- 12,000 a year, four to each small indoor quadcopter.
- It stands upright on a horizontal 0.8 mm carrier board and points one laser ranger outward, level with the floor.
- Datum: middle of its foot, on the carrier's top face; positive is to the left when looking outward.
- Laser ranger: 4.9 × 2.5 × 1.5 mm, soldered to the outer face with two small capacitors.
- Carrier slots: 1.1 mm wide with round ends, from -6.0 to -1.7 mm and from 3.1 to 6.0 mm along the foot. They are plated and carry the two supply poles.
- Signal lands on the carrier: three, at -0.8, 0.7 and 2.2 mm.
- Ceiling: the aircraft's frame is 6 mm above the carrier. The next board is 2 mm below it.
- It must not be possible to fit it reversed, and it must survive knocks.

The ranger looks square to its own face, so it needs a board on edge. I make it from 0.8 mm FR4, which enters the 1.1 mm slots even when it comes out thick.

The body is 11 × 4 mm. That takes the ranger with room beside it for the capacitors, and leaves 2 mm under the frame.

Two tabs, 3.0 and 1.6 mm wide, go into the slots. The wide one cannot enter the short slot, so the board fits one way only. They are 1.4 mm deep and stand 0.6 mm out below the carrier, enough for a solder fillet, and their solder takes the knocks. Their tips have 0.3 mm chamfers to lead in, and the inner roots a 0.5 mm radius that the router can cut.

The signals leave through three plated half holes, 0.6 mm across at 1.5 mm pitch, cut through by the foot's edge so that solder joins them to the lands.

The part in CadQuery (millimetres):

```python
"""Ranger wing, drawn lying on its inner face: +x is the brief's left, +y is up and +z points outward.
The origin is the middle of the 11 x 4 body, 2 mm above the foot."""

import cadquery as cq

THIN_BOARD = 0.8
WING_LENGTH, WING_HEIGHT = 11, 4
TAB_WIDTHS, TAB_DEPTH, TAB_ROOT, TAB_LEAD_IN = {-1: 3, 1: 1.6}, 1.4, 0.5, 0.3
HALF_HOLE, HALF_HOLE_PITCH, HALF_HOLES = 0.6, 1.5, 3
HALF_HOLE_MIDDLE = (TAB_WIDTHS[-1] - TAB_WIDTHS[1]) / 2

foot = -WING_HEIGHT / 2
board = cq.Workplane("XY").box(WING_LENGTH, WING_HEIGHT, THIN_BOARD, centered=(True, True, False))
for end, width in TAB_WIDTHS.items():
    tab = (
        cq.Workplane("XY", origin=(end * (WING_LENGTH - width) / 2, foot - TAB_DEPTH / 2, 0))
        .rect(width, TAB_DEPTH)
        .extrude(THIN_BOARD)
    )
    board = board.union(tab)

board = board.faces("<Y").edges("|Z").chamfer(TAB_LEAD_IN)
board = board.edges("|Z").filter(lambda e: abs(e.Center().y - foot) < 0.01).fillet(TAB_ROOT)

half_holes = (
    cq.Workplane("XY", origin=(HALF_HOLE_MIDDLE, foot, 0))
    .rarray(HALF_HOLE_PITCH, 1, HALF_HOLES, 1)
    .circle(HALF_HOLE / 2)
    .extrude(THIN_BOARD)
)

result = board.cut(half_holes)
```
